- A robot's tool flange turns in a crossed roller bearing with a split outer ring, 100 mm outside. This part clamps that ring into the wrist housing and holds the outer shaft seal.
- Datum: the flange's axis and the housing's face; distances run outward.
- The outer ring stands 2.2 mm proud of the face. The housing alone must centre it.
- Round the ring, a step in the housing's face, 104.8 mm in diameter and 1.4 mm deep, holds an O-ring of 100 mm bore and 2 mm cord. This part must squeeze it to 1.6 mm.
- Four M5 threads, 15 mm deep, lie at (±48, ±45).
- The flange is 78 mm in diameter from 2.2 to 5.7 mm, then 90 mm up to 10.2 mm. The seal, 90 × 100 × 5, runs on the larger diameter.
- Tools bolt on at 19 mm; nothing may reach that far.
- A two-pin zero gauge uses a 4 mm hole in the flange at (36.5, 0) and needs its partner at (57, 0).
- Load: 290 N and 39 N m of tilt.
- Splashes and handling; 400 needed yearly.

Three jobs stack up along the axis and give the 10 mm thickness: a 2 mm recess over the bearing, a 3 mm shoulder that clamps it, and a 5 mm seat for the seal.

The bearing stands 2.2 mm proud, so 0.2 mm stays open between retainer and housing and all the screw force goes into the ring. The flat face round the recess squeezes the O-ring to 1.4 + 0.2 = 1.6 mm, which shuts that gap to splashes. The recess is 100.2 mm in diameter. Its play keeps the retainer from pulling the bearing off the housing's centre. The shoulder's bore is 90 mm, clear of the 78 mm part of the flange.

Tilt puts 39/0.09 = 430 N on a pair of M5 screws, which is small for them. Their heads sink 5 mm, flush with the outer face. The outline follows the four screws with shallow R90 sides, about 127 × 121 mm. A reamed 4 mm hole at (57, 0) serves the gauge.

C45 plate, ground flat, is laser-cut to outline and milled from both sides. Nickel protects the exposed face.

CAD program (CadQuery, mm):

```python
"""Retainer. The housing's face lies at z = -77.8, and outward is -z."""

import math
import cadquery as cq

LEAD = 0.5  # lead-in chamfers
CLEAR = {3: 3.4, 4: 4.5, 5: 5.5, 6: 6.6, 8: 9, 10: 11, 14: 15.5}
HEAD = {3: 5.5, 4: 7, 5: 8.5, 6: 10, 8: 13, 10: 16, 14: 21}  # ISO 4762


def corners(u, v):
    return [(u, v), (-u, v), (-u, -v), (u, -v)]


RING_Z = -78
RETAINER_SCREWS = corners(48, 45)
RETAINER = [(55, 52), (0, 62), (-55, 52), (-65, 0), (-55, -52), (0, -62), (55, -52), (65, 0)]
FLANGE_BEARING = (70, 100, 13)
FLANGE_BEARING_Z = -80
LOWER_SEAL = (90, 100, 5)
RETAINER_Z = -88
RETAINER_HEAD_Z, RETAINER_BORE = RETAINER_Z + 5, 90
RETAINER_PLAY = 0.2  # the housing alone centres the bearing, and the retainer only clamps it

retainer = (
    cq.Workplane("XY", origin=(0, 0, RETAINER_Z))
    .polyline(RETAINER)
    .close()
    .extrude(RING_Z - RETAINER_Z)
    .edges("|Z exc (<X or >X or <Y or >Y)")
    .fillet(7)
    .edges("|Z and (<X or >X or <Y or >Y)")
    .fillet(90)
)

# seal seat, bore and bearing seat
seal_r = LOWER_SEAL[1] / 2
seal_floor = RETAINER_Z + LOWER_SEAL[2]
bearing_r = (FLANGE_BEARING[1] + RETAINER_PLAY) / 2
seats = (
    cq.Workplane("XZ")
    .polyline([
        (0, RETAINER_Z),
        (seal_r + LEAD, RETAINER_Z),
        (seal_r, RETAINER_Z + LEAD),
        (seal_r, seal_floor),
        (RETAINER_BORE / 2, seal_floor),
        (RETAINER_BORE / 2, FLANGE_BEARING_Z),
        (bearing_r, FLANGE_BEARING_Z),
        (bearing_r, RING_Z - LEAD),
        (bearing_r + LEAD, RING_Z),
        (0, RING_Z),
    ])
    .close()
    .revolve(360, (0, 0), (0, 1))
)

# zero hole: reamed 4 mm, 6 deep, and drilled 1 mm beyond the reamer
drill_r = 3.8 / 2
zero_hole = (
    cq.Workplane("XZ", origin=(57, 0, RETAINER_Z))
    .polyline([
        (0, 0),
        (2, 0),
        (2, 6),
        (drill_r, 6),
        (drill_r, 7),
        (0, 7 + drill_r / math.tan(math.radians(70))),
    ])
    .close()
    .revolve(360, (0, 0), (0, 1))
)

retainer = retainer.cut(seats).cut(zero_hole)

# screws
retainer = (
    retainer.faces("<Z")
    .workplane(origin=(0, 0, RETAINER_Z))
    .pushPoints(RETAINER_SCREWS)
    .cboreHole(CLEAR[5], HEAD[5] + 1, RETAINER_HEAD_Z - RETAINER_Z)
)

result = retainer
```
